Two joints of a robot arm are driven by a belt pulley that turns a reducer. This shaft joins pulley and reducer; both joints use the same one, so 1,200 are needed a year. Zero is the reducer's output face, outward positive.

- Reducer input: bore 14 mm with a 5 mm keyway, from −8 to −36. The hole in front of it is 30.6 mm wide from −4 inward.
- Ball bearing, 20 mm bore, from −4 to 8.
- Hardened sleeve for a seal, 20 mm bore, from 8 to 18.5.
- Pulley: bore 16 mm with a 5 mm keyway, from 18.5 to 38; the belt's middle is at 34.
- Up to 9.2 N m, reversing, at 3,300 rpm; belt load about 500 N.
- Bearing, sleeve and pulley must not shift endwise.

I clamp the whole row of parts with one screw. A 25 mm collar between −7 and −4 stops the bearing. Sleeve and pulley follow, and an M6 screw in the shaft's end presses them together through a washer. For that the 20 mm seat ends 0.5 mm before the pulley, and the shaft 0.5 mm before the pulley's outer face; otherwise the screw would tighten on the shaft itself. The collar fits the 30.6 mm hole and clears the reducer's input by 1 mm.

The weakest place is the 14 mm neck beside the collar. The belt bends the shaft by 500 N × 32 mm = 16 N m at the bearing and about 9.5 N m at the neck, or 35 MPa, with 17 MPa of torsion. Quenched and tempered 42CrMo4 bears this in reversal with a wide margin.

The shaft is turned from bar. Both keyways take 5 × 5 × 16 keys and lie on the same side, so they are milled in one set-up.

The model, in CadQuery:

```python
"""Input shaft."""

import cadquery as cq

KEYS = {8: (3, 1.2), 11: (4, 1.5), 14: (5, 2), 16: (5, 2)}  # DIN 6885: width, and height above the shaft
BEARING_6004 = (20, 42, 12)
SEAL_SLEEVE = (20, 25, 10.5)
INPUT_BEARING_LEVEL = -4
INPUT_KEYS, KEY_LENGTH, INPUT_END = [(14, -20), (16, 27.5)], 16, 38  # (shaft diameter, level)
PRESS = 0.02  # the 20 mm seat is half of this over size, for a light press fit
LEAD = 0.5  # lead-in chamfer
PITCH = {3: 0.5, 4: 0.7, 5: 0.8, 6: 1, 8: 1.25, 10: 1.5}

SLEEVE_LEVEL = INPUT_BEARING_LEVEL + BEARING_6004[2]
PULLEY_LEVEL = SLEEVE_LEVEL + SEAL_SLEEVE[2]


def keyway(d, length, level):
    wide, high = KEYS[d]
    outline = cq.Sketch().rect(wide, length).vertices().fillet(wide / 2 - 0.01)
    return (
        cq.Workplane("YZ", origin=(d / 2 + high - wide, 0, level))
        .placeSketch(outline)
        .extrude(wide - high)
    )


seat = BEARING_6004[0] + PRESS / 2
INPUT_SHAFT = [
    (0, -32),
    (14 - 0.02 - 2 * LEAD, -32),
    (14 - 0.02, -32 + LEAD),
    (14 - 0.02, -7),
    (25, -7),
    (25, INPUT_BEARING_LEVEL),
    (seat, INPUT_BEARING_LEVEL),
    (seat, PULLEY_LEVEL - 0.5 - LEAD),
    (seat - 2 * LEAD, PULLEY_LEVEL - 0.5),
    (16 - 0.02, PULLEY_LEVEL - 0.5),
    (16 - 0.02, INPUT_END - 0.5 - LEAD),
    (16 - 0.02 - 2 * LEAD, INPUT_END - 0.5),
    (0, INPUT_END - 0.5),
]  # (diameter, z)

piece = (
    cq.Workplane("XZ")
    .polyline([(d / 2, z) for d, z in INPUT_SHAFT])
    .close()
    .revolve(360, (0, 0), (0, 1))
)

for d, z in INPUT_KEYS:
    piece = piece.cut(keyway(d, KEY_LENGTH, z))

# end screw: M6, 12 deep, with the tapping drill going 2.5 pitches deeper
result = (
    piece.faces(">Z")
    .workplane(origin=(0, 0, INPUT_END - 0.5))
    .cboreHole(6 - PITCH[6], 6, 12, depth=12 + 2.5 * PITCH[6])
)
```
